Closes the rear of a six-vane reversible air motor, carries the rotor's rear bearing and lets the air in. Datum: its front face on the rotor's axis, z rearward, y up.

- Cylinder: 73 mm bore centred at y = 6.4; outside 90 mm, centred at y = 1. In the end that meets this plate, a 9 mm wide recess runs from each air feed toward (±24.5, -14) and opens into the bore. The exhaust slots are at the top, 20 mm wide.
- Dowels: two, 5 mm, at (±36, -15), passing through.
- Rotor: 60 mm body and 24 mm shoulder at the axis; the vane slots open on its end face from 17 mm radius outward. The vanes need air under them to start.
- Bearing: 42 x 12 mm, front side at z = 3. It locates the rotor endways, both ways.
- Handle behind: face at z = 7 with a 1 mm gasket in front; 52 mm recess, 14 mm deep.
- Air from the handle: two 8.5 mm feeds at (±12, -35); a 7 mm vent at (0, -45) that must reach the space round the motor.
- Up to 8.3 bar; air leaking toward the bearing should escape.
- 3,000 a year.

Rotor and vanes slide past this face, and the bearing must be square to it. I take 6061-T6, with seat and hub bored and turned in one holding and the front face then turned square to them, and hard-anodise it against wear.

The flange is 88 mm across and 6 mm thick. A 52 mm hub enters the handle by 13 mm and centres the motor there. It holds the bearing between a 3 mm web and a circlip, so the rotor's end play stays fixed.

Shallow grooves, 1.5 mm deep, lead air from each feed to 18 mm radius, under the vanes. They leave 1 mm of web at the thinnest: 0.83 x 4² / (2 x 1²) = 7 MPa. Deeper ones at 32.5 mm radius keep a chamber open to its inlet for longer.

A 3 mm hole drilled down from the rim bleeds leaking air from in front of the bearing. A notch in the lower edge passes the vent.

The model, in CadQuery:

```python
"""Rear plate."""

from math import atan2, cos, degrees, hypot, radians, sin
import cadquery as cq

X_REAR = 205
X_MOTOR = 144
MOTOR_R = 44
MOTOR_L = 55
BEARING_R = 21
BEARING_W = 12
BEARING_SEAT_R = BEARING_R - 0.01
SHOULDER_R = 12
WEB = 3
HUB_R = 26
REAR_FLANGE = X_REAR - X_MOTOR - MOTOR_L
REAR_PLATE_L = WEB + BEARING_W + 5
BORE_CLIP = (22.25, -4.1, -5.9, 1.75)
PORT_D, VENT_D, VENT_Z = 8.5, 7, -45
BLEED_D, BLEED_Z, BLEED_L = 3, 3.25, 28  # it leads the air that leaks toward a bearing off to the exhaust
FEEDS = [(12, -35), (-12, -35)]
DOWELS = [(36, -15), (-36, -15)]
DOWEL_D = 5
LIFT_R, LIFT_ANGLES, LIFT_W, LIFT_DEPTH = 18, (19, 75), 4, 1.5
ADMIT_R, ADMIT_ANGLES, ADMIT_W, ADMIT_DEPTH = 32.5, (38, 96), 4, 3.5


def polar(r, angle):
    return r * cos(radians(angle)), r * sin(radians(angle))


def arc_slot(r, angles, width, depth):
    """A round-ended groove along an arc about Z, its angles measured from -Y."""
    start, end = (a - 90 for a in angles)
    middle = (start + end) / 2
    (sx, sy), (ex, ey) = polar(r, start), polar(r, end)
    (sdx, sdy), (edx, edy) = polar(width / 2, start - 90), polar(width / 2, end + 90)
    return (
        cq.Workplane("XY")
        .moveTo(*polar(r + width / 2, start))
        .threePointArc(polar(r + width / 2, middle), polar(r + width / 2, end))
        .threePointArc((ex + edx, ey + edy), polar(r - width / 2, end))
        .threePointArc(polar(r - width / 2, middle), polar(r - width / 2, start))
        .threePointArc((sx + sdx, sy + sdy), polar(r + width / 2, start))
        .close()
        .extrude(depth)
    )


def admission_grooves():
    """They keep a chamber open to its inlet until just before it reaches the exhaust."""
    groove = arc_slot(ADMIT_R, ADMIT_ANGLES, ADMIT_W, ADMIT_DEPTH)
    return groove.mirror("YZ", union=True)


def lift_grooves():
    """They lead air from each feed hole under the vanes."""
    x, y = polar(LIFT_R, LIFT_ANGLES[0] - 90)
    dx, dy = FEEDS[0][0] - x, FEEDS[0][1] - y
    lead = (
        cq.Workplane("XY")
        .center(x + dx / 2, y + dy / 2)
        .slot2D(hypot(dx, dy) + LIFT_W, LIFT_W, degrees(atan2(dy, dx)))
        .extrude(LIFT_DEPTH)
    )
    groove = arc_slot(LIFT_R, LIFT_ANGLES, LIFT_W, LIFT_DEPTH).union(lead)
    return groove.mirror("YZ", union=True)


plate = (
    cq.Workplane("XZ")
    .polyline([
        (MOTOR_R, 0),
        (MOTOR_R, REAR_FLANGE),
        (HUB_R - 0.015, REAR_FLANGE),
        (HUB_R - 0.015, REAR_PLATE_L - 0.6),
        (HUB_R - 0.6, REAR_PLATE_L),
        (BEARING_SEAT_R, REAR_PLATE_L),
        (BEARING_SEAT_R, WEB),
        (BEARING_R - 3, WEB),
        (BEARING_R - 3, WEB - 0.5),
        (SHOULDER_R + 0.25, WEB - 0.5),
        (SHOULDER_R + 0.25, 0),
    ])
    .close()
    .revolve(360, (0, 0), (0, 1))
)

dowel_holes = cq.Workplane("XY").pushPoints(DOWELS).circle((DOWEL_D + 0.02) / 2).extrude(REAR_FLANGE)

# A hole that ends in the drill's point.
bleed = (
    cq.Workplane("XY", origin=(0, 0, BLEED_Z))
    .polyline([
        (0, MOTOR_R),
        (BLEED_D / 2, MOTOR_R),
        (BLEED_D / 2, MOTOR_R - BLEED_L),
        (0, MOTOR_R - BLEED_L - 0.3 * BLEED_D),
    ])
    .close()
    .revolve(360, (0, 0), (0, 1))
)

ports = cq.Workplane("XY").pushPoints(FEEDS).circle(PORT_D / 2).extrude(REAR_FLANGE)
vent = cq.Workplane("XY").center(0, VENT_Z).circle(VENT_D / 2 + 1).extrude(REAR_FLANGE)

# The groove that holds a circlip against the bearing's end.
clip_groove = (
    cq.Workplane("XY", origin=(0, 0, WEB + BEARING_W - 0.1))
    .circle(BORE_CLIP[0])
    .extrude(BORE_CLIP[-1] + 0.1)
)

result = (
    plate
    .cut(admission_grooves())
    .cut(dowel_holes)
    .cut(bleed)
    .cut(ports)
    .cut(vent)
    .cut(lift_grooves())
    .cut(clip_groove)
)
```
